Twelve round openings in the legs of a greenhouse robot need closing, and one part should do for all: 480 a year.

- Four openings show the end of a guide tube. Its collar is 78 across and stands 5.5 out of the wall; the tube's bore is 60. The cap must keep the tube from creeping out, with up to 0.9 kN.
- Eight are hand holes of 96, opened for service.
- The wall is steel, 5 mm thick at eight places and 3 mm at four, and can be tapped.
- Room round each opening: 160 across, and 30 outward, as a tyre turns close by.
- Mud, rain and knocks from crates. The caps are in plain view.

The two jobs pull on the same face: a recess has to clear a 78 collar, and the rim has to cover a 96 hole. A recess of 90, 6 deep, leaves the collar 0.5 of end play. A diameter of 150 then gives a seat 27 wide round the hand hole.

Four M5 countersunk screws stand on a circle of 122, outside the hole. At 0.9 kN each carries under 0.25 kN, which the threads in the 5 mm wall there can take. Sunk heads leave nothing for a crate to catch.

The cap is turned from 6061-T6 bar, 25 thick. Aluminium needs no coating here, so the turned face can stay bright. Over the tube's bore the recess goes on to a depth of 20, 56 across, which takes out about 90 g and still leaves metal behind the collar.

The part in build123d (millimetres):

```python
"""Small cap."""

import math
from functools import cache
from build123d import *

SMALL_CAP_D = 150
CAP_T = 25
CAP_RECESS = 6
CAP_HOLLOW = 20
CAP_SINK = 11.4
SMALL_CAP_CIRCLE = 122
MID_GUIDE = (70, 60)
PEG_R, PEG_D, PEG_L, PEG_OUT = 44, 4, 16, 4  # for a pin that only a larger cap of this form has; not used here
CLEAR = {3: 3.4, 4: 4.5, 5: 5.5, 6: 6.6, 8: 9, 10: 11, 14: 15.5, 16: 17.5}
Z = Vector(0, 0, 1)
BASE = (Align.CENTER, Align.CENTER, Align.MIN)
CUT = Mode.SUBTRACT


def rods(points, way, d, length, mode=Mode.ADD):
    with Locations(*[Plane(Vector(p), z_dir=way) for p in points]):
        Cylinder(d / 2, length, align=BASE, mode=mode)


def holes(points, way, d, depth):
    rods(points, way, d, depth, CUT)


def blind_hole(point, way, d, depth):
    """It ends in the drill's point."""
    holes([point], way, d, depth)
    with Locations(Plane(Vector(point) + way * depth, z_dir=way)):
        Cone(d / 2, 0, 0.3 * d, align=BASE, mode=CUT)


def ring_of(circle, count, start=0):
    return [(circle / 2 * math.cos(a), circle / 2 * math.sin(a)) for a in (math.radians(start + 360 * k / count) for k in range(count))]


def half_section(*corners):
    """What is revolved about z: corners are (diameter, z) or (diameter, z, chamfer)."""
    with BuildSketch(Plane.XZ) as section:
        Polygon(*[(c[0] / 2, c[1]) for c in corners], align=None)
        for d, z, size in (c for c in corners if len(c) == 3):
            chamfer(section.vertices().sort_by_distance((d / 2, z, 0))[0], size)
    return section.sketch


def cap_screws(circle, count):
    return ring_of(circle, count, 180 / count)


SMALL_SCREWS = cap_screws(SMALL_CAP_CIRCLE, 4)


def cap(d, guide, screws, pinned=False):
    """It seats on the leg; its recess shuts the guide tube's collar in with 0.5 to spare, and is hollowed over the tube's bore."""
    recess, hollow = guide[0] + 20, guide[1] - 4
    with BuildPart() as part:
        revolve(half_section((0, CAP_HOLLOW), (hollow, CAP_HOLLOW), (hollow, CAP_RECESS, 0.5), (recess, CAP_RECESS), (recess, 0, 0.5), (d, 0, 0.5), (d, CAP_T, 2), (0, CAP_T)), Axis.Z)
        with Locations(*[(a, b, CAP_T) for a, b in screws]):
            CounterSinkHole(CLEAR[5] / 2, CAP_SINK / 2, CAP_T, 90)
        if pinned:
            blind_hole((0, PEG_R, CAP_RECESS), Z, PEG_D, PEG_L - PEG_OUT)
    return part.part


@cache
def make_small_cap():
    return cap(SMALL_CAP_D, MID_GUIDE, SMALL_SCREWS)


result = make_small_cap()
```
